The outer half of a robot finger needs a rigid core that swings on a 2.97 mm pin between fork cheeks 10.9 mm apart, and that carries a bonded soft fingertip ending 48 mm above the pin; 1,000 a year. Two flanged bushes (4 mm seats 2 mm long, flanges 0.36 mm thick) run on the pin, a torsion spring 6.2 mm across and 4.7 mm wide sits round it between them, and a link with a 2 mm pin pushes 5.2 mm behind and 5.2 mm below it. A touch sensor of 4.6 × 8 × 1 mm faces the palm 40 mm above the pin, and its flat tail, 2.5 mm wide, must get down past the spring; the finger below is 16 mm wide and 15.4 deep, and the part takes 49 N backward just above the pin or 45 N at the sensor.

Pivot, crank and sensor seat must stay in line under load, so they are one piece of milled 7075-T6.

The tongue is 10 mm wide. With both bush flanges it is 10.72 mm, which leaves 0.18 mm of play in the fork. A 5 mm window through its middle holds the spring and the link's eye, and the crank hole passes through both sides.

Above the joint, 9.5 mm of bare metal continues the finger's outline. From there a core 10 mm wide and 6.5 thick reaches into the soft tip. Its last 8 mm thins to a flat 2.6 mm spade, which supports the sensor where the finger pinches and leaves room for rubber behind.

The sensor lies in a pocket 1 mm deep. A groove in the palm side and a 2.7 mm hole lead its tail down into the window. Two 3 mm bores lighten the core from its upper end.

The model, in CadQuery:

```python
"""Second segment."""

import math
import cadquery as cq

PIN_D = 3
PIVOT_BUSH = (PIN_D, 4, 2, 5.6, 0.36)
CRANK_R, CRANK_ANGLE = 7.3, 45
LINK_PIN = 2
FORK_W = 15
TONGUE_W = 10
WINDOW_W = 5
WINDOW_TOP = 7.5
SPRING_WIRE = 0.5
SPRING_R = 2.85
SHOULDER = ((-7, 7.8), (2.5, 7), (9.5, 1.2))
SECOND_ROWS = [(-9, 8, -6.3, 9, 3), (5, 8, -6.3, 9, 3), (18, 7.8, -6.2, 8.7, 2.9)]
SLEEVE_ROWS = [(0, 7.9, -6.3, 8.8, 2.9), (12, 7.7, -6.4, 7.9, 2.7), (23, 7.5, -7.6, 6.4, 2.6), (30, 7.2, -8.6, 4.6, 2.4)]
BAND = 9.5
CORE_W, CORE_Y, CORE_R, CORE_SHORT = 10, (-4, 2.5), 2.5, 2.5
SPADE_L, SPADE_Y = 8, -1.4  # the core's flat end carries the sensor into the dome
CORE_BORE, CORE_BORE_X, CORE_BORE_Y = 3, 2.2, 0.3  # lightening holes
SENSOR_W, SENSOR_L, SENSOR_T = 4.6, 8, 1
LEAD_D, LEAD_DEPTH = 2.7, 2.3  # the way for the sensor's flat tail, 2.5 wide


def sin(angle):
    return math.sin(math.radians(angle))


def cos(angle):
    return math.cos(math.radians(angle))


def crank_pin():
    return CRANK_R * cos(CRANK_ANGLE), -CRANK_R * sin(CRANK_ANGLE)


def even(rows, count):
    """Rows at even steps, on curves that pass through the given ones and never overshoot them."""
    steps = [math.hypot(b[0] - a[0], max(abs(v - u) for u, v in zip(a[1:4], b[1:4]))) for a, b in zip(rows, rows[1:])]
    rates = [[(v - u) / h for u, v in zip(a, b)] for a, b, h in zip(rows, rows[1:], steps)]
    slopes = [rates[0], *([2 * p * q / (p + q) if p * q > 0 else 0 for p, q in zip(a, b)] for a, b in zip(rates, rates[1:])), rates[-1]]
    out = []
    for i in range(count):
        s, k = i * sum(steps) / (count - 1), 0
        while k < len(steps) - 1 and s > steps[k]:
            s, k = s - steps[k], k + 1
        t, h = s / steps[k], steps[k]
        out.append([(1 + 2 * t) * (1 - t) ** 2 * a + t * (1 - t) ** 2 * h * p + t * t * (3 - 2 * t) * b + t * t * (t - 1) * h * q
                    for a, b, p, q in zip(rows[k], rows[k + 1], slopes[k], slopes[k + 1])])
    return out


def spaced(fine, count):
    """Points at even distances along a fine closed line."""
    run = [0]
    for a, b in zip(fine, fine[1:]):
        run.append(run[-1] + (b - a).Length)
    points, i = [fine[0]], 0
    for k in range(1, count):
        s = run[-1] * k / count
        while run[i + 1] <= s:
            i += 1
        points.append(fine[i] + (fine[i + 1] - fine[i]) * ((s - run[i]) / (run[i + 1] - run[i])))
    return points


def full(value, n):
    return math.copysign(abs(value) ** (2 / n), value) if abs(value) > 1e-9 else 0


def oval_points(half, y0, y1, n):
    """A closed section; n = 2 is an ellipse, 4 a rounded square."""
    return spaced([cq.Vector(half * full(sin(t), n), (y0 + y1) / 2 + (y1 - y0) / 2 * full(cos(t), n), 0) for t in range(361)], 24)


def loop(points):
    return cq.Wire.assembleEdges([cq.Edge.makeSpline(points, periodic=True, parameters=list(range(len(points) + 1)))])


def limb(rows, count=12):
    sections = [loop([p + cq.Vector(0, 0, row[0]) for p in oval_points(*row[1:])]) for row in even(rows, count)]
    return cq.Workplane(obj=cq.Solid.makeLoft(sections))


def drilled(d, depth, lead=0.0):
    """A hole with its lead-in and the drill's point."""
    mouth = [(d / 2 + lead, 0), (d / 2, -lead)] if lead else [(d / 2, 0)]
    return (
        cq.Workplane("XZ")
        .polyline([(0, 0), *mouth, (d / 2, -depth), (0, -depth - 0.3 * d)])
        .close()
        .revolve(360, (0, 0, 0), (0, 1, 0))
    )


def pocket(width, length, radius, y, z, depth):
    """A rounded pocket that starts at y and goes toward the palm, with its lower end at z."""
    return (
        cq.Workplane("XZ", origin=(0, y, z))
        .box(width, length, depth, centered=(True, False, False))
        .edges("|Y")
        .fillet(radius)
    )


def tongue_relief(shoulder):
    """What is taken off both sides of a tongue, under the shoulder."""
    side = (
        cq.Workplane("YZ", origin=(TONGUE_W / 2, 0, 0))
        .moveTo(*shoulder[0])
        .threePointArc(shoulder[1], shoulder[2])
        .lineTo(shoulder[2][0] + 2, -12)
        .lineTo(shoulder[0][0] - 2, -12)
        .close()
        .extrude(10)
    )
    return side.union(side.mirror("YZ"))


def tongue_room(face, sensor_z, band):
    """The window for spring and link, the pivot holes, and the sensor's seat with the way for its tail."""
    room = pocket(WINDOW_W, 25, 1.6, SPRING_R + SPRING_WIRE / 2, WINDOW_TOP - 25, 25)
    room = room.union(pocket(WINDOW_W, 25, 1.6, 15, 2.4 - 25, 25))
    for way in (1, -1):
        pivot = drilled(PIVOT_BUSH[1], TONGUE_W / 2, 0.2)
        room = room.union(pivot.rotate((0, 0, 0), (0, 1, 0), way * 90).translate((way * TONGUE_W / 2, 0, 0)))
    link = drilled(LINK_PIN, TONGUE_W, 0.2)
    room = room.union(link.rotate((0, 0, 0), (0, 1, 0), 90).translate((TONGUE_W / 2, *crank_pin())))
    room = room.union(pocket(SENSOR_W + 0.2, SENSOR_L + 0.2, 1.1, face + SENSOR_T, sensor_z - (SENSOR_L + 0.2) / 2, SENSOR_T))
    room = room.union(pocket(LEAD_D + 0.1, sensor_z - band - SENSOR_L / 2 + 1.5, 1.1, face + LEAD_DEPTH, band + 0.3, LEAD_DEPTH))
    # From the window's roof up to the groove in the core's face.
    lead = drilled(LEAD_D, band - WINDOW_TOP + 2.6).rotate((0, 0, 0), (1, 0, 0), 180)
    return room.union(lead.translate((0, face + LEAD_DEPTH - LEAD_D / 2 - 0.05, WINDOW_TOP - 1)))


def tongue_outline(band):
    y, z = crank_pin()
    return (
        cq.Workplane("YZ")
        .polyline([(-8, band), (-8, 0.5), (-3.9, -3.9), (y - 0.6, z - 2.1), (y + 1.8, z - 1.3), (10, 0), (10, band)])
        .close()
        .extrude(FORK_W, both=True)
        .union(cq.Workplane("YZ").center(y, z).circle(2.2).extrude(FORK_W, both=True))
    )


def core_length(rows):
    return rows[-1][0] - CORE_SHORT


def finger_core(rows):
    length = core_length(rows)
    y0, y1 = CORE_Y
    core = (
        cq.Workplane("XY", origin=(0, (y0 + y1) / 2, 0))
        .box(CORE_W, y1 - y0, length + SPADE_L, centered=(True, True, False))
        .edges("|Z")
        .fillet(CORE_R)
    )
    flat = cq.Workplane("XY", origin=(0, SPADE_Y, length)).box(2 * CORE_W, CORE_W, 2 * SPADE_L, centered=(True, False, False))
    tip = (
        cq.Workplane("XZ", origin=(0, 0, length + SPADE_L - CORE_W / 2))
        .moveTo(-CORE_W, 0)
        .lineTo(-CORE_W / 2, 0)
        .threePointArc((0, CORE_W / 2), (CORE_W / 2, 0))
        .lineTo(CORE_W, 0)
        .lineTo(CORE_W, CORE_W)
        .lineTo(-CORE_W, CORE_W)
        .close()
        .extrude(CORE_W)
    )
    return core.cut(flat).cut(tip)


band = BAND
rows = SLEEVE_ROWS
# The middle of the sensor's face, under the place where the finger pinches.
sensor_z = band + core_length(rows) + SPADE_L - CORE_W / 2

segment = (
    limb(SECOND_ROWS, 6)
    .intersect(tongue_outline(band))
    .cut(tongue_relief(SHOULDER))
    .union(finger_core(rows).translate((0, 0, band)))
    .cut(tongue_room(CORE_Y[0], sensor_z, band))
)
for way in (1, -1):
    bore = drilled(CORE_BORE, core_length(rows) - 1)
    segment = segment.cut(bore.translate((way * CORE_BORE_X, CORE_BORE_Y, band + core_length(rows))))

result = segment
```
